This is the floor of a small racing quadcopter; everything else bolts to it. Origin midway between the motors, y towards the tail, mm.
- Motors at (±71.5, ±54.5): M2 screws on 12 to 19 circles, 5 mm shaft clip below. Each lifts with 4.5 N and may rise 1.5.
- Eight M3 posts, 6 across flats, at (±15, −57.5), (±15, ±22.5), (±12.5, 65), screwed from below.
- Boards with M3 holes on a 30.5 square about the origin; leads pass through the floor.
- A camera foot, 28 wide, with straight sides from y = −49.4 to −35.7. An M2 screw at (0, −43.6) clamps it. It slides 2 each way, square within 1.5°, under 30 N sideways.
- A key reaches the camera pivot from the side, 5.2 above the floor.
- The camera's rear edge, 19 wide, dips 1.5 into the floor at y = −36.4, and slides too.
- Cars at 60 °C; 100 a year.

The motors' lift sets the thickness. Arms 17.6 mm wide at the waist and 5 mm thick rise about 0.9 mm over the 60 mm to the posts, in PETG at 1,900 MPa; reckoned alike, 4 mm gives 1.8 mm. PETG also stands a hot car, where PLA softens.

At 100 a year a mould doesn't pay, so the plate is printed flat, with beads running along the arms. All arms are one piece with the floor, which saves joints.

Each 30 mm pad has a 6 mm centre hole and four slots for screw circles of 12 to 20 mm. A 6 mm slot lets the camera's M2 screw move 2 mm each way. Two rails, 28.25 mm apart, hold the foot within about 1°. They are 19 mm long, to guide it over the whole slide, and 2.4 mm high, so the key passes above. Between them a well 2.4 mm deep takes the camera's edge and leaves 2.6 mm of floor.

The model, in CadQuery:

```python
"""Bottom plate."""

import math
import cadquery as cq

M2 = 2
M3_CLEAR, M2_CLEAR = 3.4, 2.4
LEAD_IN = 0.4
CAMERA_W = 19
CAMERA_ROOM = CAMERA_W + 1
NOSE_POST, FRONT_POST, REAR_POST, TAIL_POST = (15, -57.5), (15, -22.5), (15, 22.5), (12.5, 65)
POSTS = [(side * x, y) for x, y in (NOSE_POST, FRONT_POST, REAR_POST, TAIL_POST) for side in (-1, 1)]
BOTTOM_T = 5
BOTTOM_EDGE_R = 0.8
MOTOR_X, MOTOR_Y = 71.5, 54.5
PAD_D, PAD_HOLE_D = 30, 6
MOTOR_SLOT_FROM, MOTOR_SLOT_TO = 6, 10  # radii: M2 screws of 1306 and 1806 motors, on circles of 12 to 20
MOTOR_SLOT_ANGLE = 21.5
NOSE_ARCS = [(8.4, -69, -4), (15, -63.5, 4.5)]
ARM_ARCS = [(29.5, -58, -10), (20.5, -97.5, -50), (MOTOR_X, -MOTOR_Y, PAD_D / 2), (66.5, 21.5, -60), (29.5, -14, -10)]
TAIL_ARCS = [(*TAIL_POST, 4.5), (5.5, 71, -4)]
STACK_PITCH = 30.5  # standard square for a flight controller and power board, M3
FLOOR_WINDOW_L, FLOOR_WINDOW_W = 20, 8  # under the boards
FLOOR_SLOT_L, FLOOR_SLOT_W, FLOOR_SLOT_X = 16, 3, 7.5  # for cable ties
FLOOR_SLOT_YS = (-23, 38)
FLOOR_LEAD_SLOT_W = 4.5
NOSE_SLOT_Y, NOSE_SLOT_L = -55.2, 6.4  # for a tie round the nose lip
BASE_SLIDE = 2  # each way; it keeps the pivot screw behind the nose standoffs, where a key reaches it
RAIL_Y, RAIL_L, RAIL_W, RAIL_H, RAIL_R = -42.5, 19, 2, 2.4, 0.6  # two rails keep the camera base square to the flight axis
RAIL_PLAY = 0.25  # both sides together
WELL_Y, WELL_L, WELL_DEPTH, WELL_R = -36.4, 7.6, 2.4, 1  # the camera's lower rear edge dips into it at full tilt
PIVOT_Y = -50.9
BASE_W = 28
BASE_SCREW_Y = 7.3
TILT_MAX = 45  # the camera's full tilt, in degrees; the well's ends slope alike
CLAMP_Y = PIVOT_Y + BASE_SCREW_Y


def other_side(arcs):
    return [(-x, y, r) for x, y, r in reversed(arcs)]


def outline(arcs):
    """The closed wire of an anticlockwise row of arcs and the tangents between them."""

    def on(arc, heading):
        x, y, r = arc
        return x + r * math.sin(heading), y - r * math.cos(heading)

    pairs = list(zip(arcs, arcs[1:] + arcs[:1]))
    headings = [math.atan2(b[1] - a[1], b[0] - a[0]) + math.asin((a[2] - b[2]) / math.dist(a[:2], b[:2])) for a, b in pairs]
    sketch = cq.Workplane("XY").moveTo(*on(arcs[0], headings[0]))
    for (_, following), arrive, leave in zip(pairs, headings, headings[1:] + headings[:1]):
        sketch = sketch.lineTo(*on(following, arrive)).tangentArcPoint(on(following, leave), relative=False)
    return sketch.close()


right = NOSE_ARCS + ARM_ARCS + [(x, -y, r) for x, y, r in reversed(ARM_ARCS)] + TAIL_ARCS
plate = (
    outline(right + other_side(right))
    .extrude(BOTTOM_T)
    .faces(">Z").edges().fillet(BOTTOM_EDGE_R)
    .faces("<Z").edges().chamfer(LEAD_IN)
)

# motor seats
for across in (-1, 1):
    for along in (-1, 1):
        seat = (
            cq.Workplane("XY", origin=(across * MOTOR_X, along * MOTOR_Y))
            .circle(PAD_HOLE_D / 2)
            .polarArray((MOTOR_SLOT_FROM + MOTOR_SLOT_TO) / 2, -across * along * MOTOR_SLOT_ANGLE, 360, 4)
            .slot2D(MOTOR_SLOT_TO - MOTOR_SLOT_FROM + M2_CLEAR, M2_CLEAR)
            .extrude(BOTTOM_T)
        )
        plate = plate.cut(seat)

# openings for leads and ties, and the camera base's slot
openings = (
    cq.Workplane("XY")
    .slot2D(FLOOR_WINDOW_L, FLOOR_WINDOW_W, 90)
    .pushPoints([(side * FLOOR_SLOT_X, y) for y in FLOOR_SLOT_YS for side in (-1, 1)])
    .slot2D(FLOOR_SLOT_L, FLOOR_SLOT_W, 90)
    .pushPoints([(0, FLOOR_SLOT_YS[-1])])
    .slot2D(FLOOR_SLOT_L, FLOOR_LEAD_SLOT_W, 90)
    .pushPoints([(0, NOSE_SLOT_Y)])
    .slot2D(NOSE_SLOT_L, M2_CLEAR, 90)
    .pushPoints([(0, CLAMP_Y)])
    .slot2D(2 * BASE_SLIDE + M2, M2_CLEAR, 90)
    .extrude(BOTTOM_T)
)
plate = plate.cut(openings)

# for the tilted camera
well_floor_l = WELL_L - 2 * WELL_DEPTH / math.tan(math.radians(TILT_MAX))
well = (
    cq.Workplane("YZ")
    .polyline([
        (WELL_Y - WELL_L / 2, BOTTOM_T),
        (WELL_Y - well_floor_l / 2, BOTTOM_T - WELL_DEPTH),
        (WELL_Y + well_floor_l / 2, BOTTOM_T - WELL_DEPTH),
        (WELL_Y + WELL_L / 2, BOTTOM_T),
    ])
    .close()
    .extrude(CAMERA_ROOM / 2, both=True)
    .faces("<Z").edges("|X").fillet(WELL_R)
)
plate = plate.cut(well)

# rails for the camera base
rails = (
    cq.Workplane("XY", origin=(0, 0, BOTTOM_T))
    .pushPoints([(side * (BASE_W + RAIL_PLAY + RAIL_W) / 2, RAIL_Y) for side in (-1, 1)])
    .rect(RAIL_W, RAIL_L)
    .extrude(RAIL_H)
    .edges("|Z").fillet(RAIL_R)
    .faces(">Z").edges().chamfer(LEAD_IN)
)
plate = plate.union(rails)

screw_holes = (
    cq.Workplane("XY")
    .pushPoints(POSTS)
    .circle(M3_CLEAR / 2)
    .rarray(STACK_PITCH, STACK_PITCH, 2, 2)
    .circle(M3_CLEAR / 2)
    .extrude(BOTTOM_T)
)
result = plate.cut(screw_holes)
```
